The rotor shell of a direct-drive wheel carries the magnets inside and the tyre outside, and hangs from a central shaft. Distances run back from its outer flat face, in mm.

- Twenty magnets, 1.5 thick, inner faces at 25.9 radius, from 4.6 to 14.1. A spacer ring in front of them starts at 3.8 and needs a stop. The shell must close their magnetic circuit.
- Stator windings and insulation reach to 2.3.
- Shaft: 15.02 diameter neck, with a collar behind, put in from inside and fixed at the outer face.
- Rear cover: 54.9 spigot, 2 long, pressed in; its flange stops the shell at 16.3.
- Tyre: 56 bore, stretched on.
- Front cover: three M2.5 screws at 12.2 radius, on the outer face.
- Loads: 0.85 N m; 30 N sideways at 36.25 radius; 550 N radially at 7.3 in a fall.
- Damp floors. 50,000 a year.

The shell must be magnetic, so it is steel: DC01 sheet, 1.5 mm thick, drawn in one draw and zinc plated against damp.

A drawn wall is not round enough for magnets that run close to a stator. The inside is therefore bored to 54.8 mm, in one chucking with the 15 mm centre hole. The same bore seats the spacer, the magnets and the rear cover's spigot, and its end at 3.8 mm is the stop.

The outside is 57.2 mm, which stretches the tyre by 2 %. Boring leaves a 1.2 mm wall. That saturates between poles; I accept some lost torque rather than a larger shell.

The floor stays 1.5 mm thick, 0.8 mm clear of the windings. It gives the M2.5 screws just over three threads. The centre hole has a 0.5 mm countersink into which the shaft's neck can be spread. In the fall the floor comes close to yield by estimate, so this needs a test.

CAD program (FreeCAD, mm):

```python
"""Rotor cup. Origin: the middle of the mouth."""

import math
import FreeCAD as App
import Part
from FreeCAD import Vector

FACE_Z = 33
FILM_T = 0.2
COVER_T = 2
COVER_Z = FACE_Z - FILM_T - COVER_T
COVER_SCREW_R = 12.2
COVER_SCREW_ANGLES = (0, 120, 240)
COVER_SCREW_D = 2.5
STATOR_R, AIR_GAP = 25.5, 0.4
MAGNET_T = 1.5
CUP_R, CUP_T, CUP_BEND = 28.6, 1.5, 3
CUP_BORE_R = STATOR_R + AIR_GAP + MAGNET_T  # bored; the one seat of the spacer ring, the magnets and the rear cover
CUP_MOUTH_Z, CUP_SHOULDER_Z = 14.5, 27
CUP_DEPTH = COVER_Z - CUP_MOUTH_Z
CUP_HOLE_D, CUP_COUNTERSINK = 15, 0.5
LEAD_IN = 0.3


def polar(r, degrees):
    return r * math.cos(math.radians(degrees)), r * math.sin(math.radians(degrees))


def ring_of(r, angles):
    return [polar(r, a) for a in angles]


inside, hole_r, floor = CUP_R - CUP_T, CUP_HOLE_D / 2, CUP_DEPTH - CUP_T
shoulder = CUP_SHOULDER_Z - CUP_MOUTH_Z

# Both bends share one centre
bend = Vector(inside - CUP_BEND, 0, floor - CUP_BEND)
bend_r = CUP_BEND + CUP_T
outer_x, outer_z = polar(bend_r, 45)
inner_x, inner_z = polar(CUP_BEND, 45)

# The bore cuts into the inner bend at the shoulder
shoulder_x = bend.x + math.sqrt(CUP_BEND**2 - (shoulder - bend.z)**2)

outer_start = Vector(CUP_R, 0, bend.z)
outer_end = Vector(bend.x, 0, CUP_DEPTH)
inner_start = Vector(bend.x, 0, floor)
inner_end = Vector(shoulder_x, 0, shoulder)

outer_bend = Part.Arc(outer_start, bend + Vector(outer_x, 0, outer_z), outer_end).toShape()
top = Part.makePolygon([
    outer_end,
    Vector(hole_r + CUP_COUNTERSINK, 0, CUP_DEPTH),
    Vector(hole_r, 0, CUP_DEPTH - CUP_COUNTERSINK),
    Vector(hole_r, 0, floor),
    inner_start,
])
inner_bend = Part.Arc(inner_start, bend + Vector(inner_x, 0, inner_z), inner_end).toShape()
wall = Part.makePolygon([
    inner_end,
    Vector(CUP_BORE_R, 0, shoulder),
    Vector(CUP_BORE_R, 0, LEAD_IN),
    Vector(CUP_BORE_R + LEAD_IN, 0, 0),
    Vector(CUP_R, 0, 0),
    outer_start,
])
section = Part.Face(Part.Wire([outer_bend] + top.Edges + [inner_bend] + wall.Edges))
cup = section.revolve(Vector(0, 0, 0), Vector(0, 0, 1), 360)

holes = [
    Part.makeCylinder(COVER_SCREW_D / 2, CUP_T + 2, Vector(x, y, floor - 1))
    for x, y in ring_of(COVER_SCREW_R, COVER_SCREW_ANGLES)
]
cup = cup.cut(holes)

result = cup
Part.show(result)
```
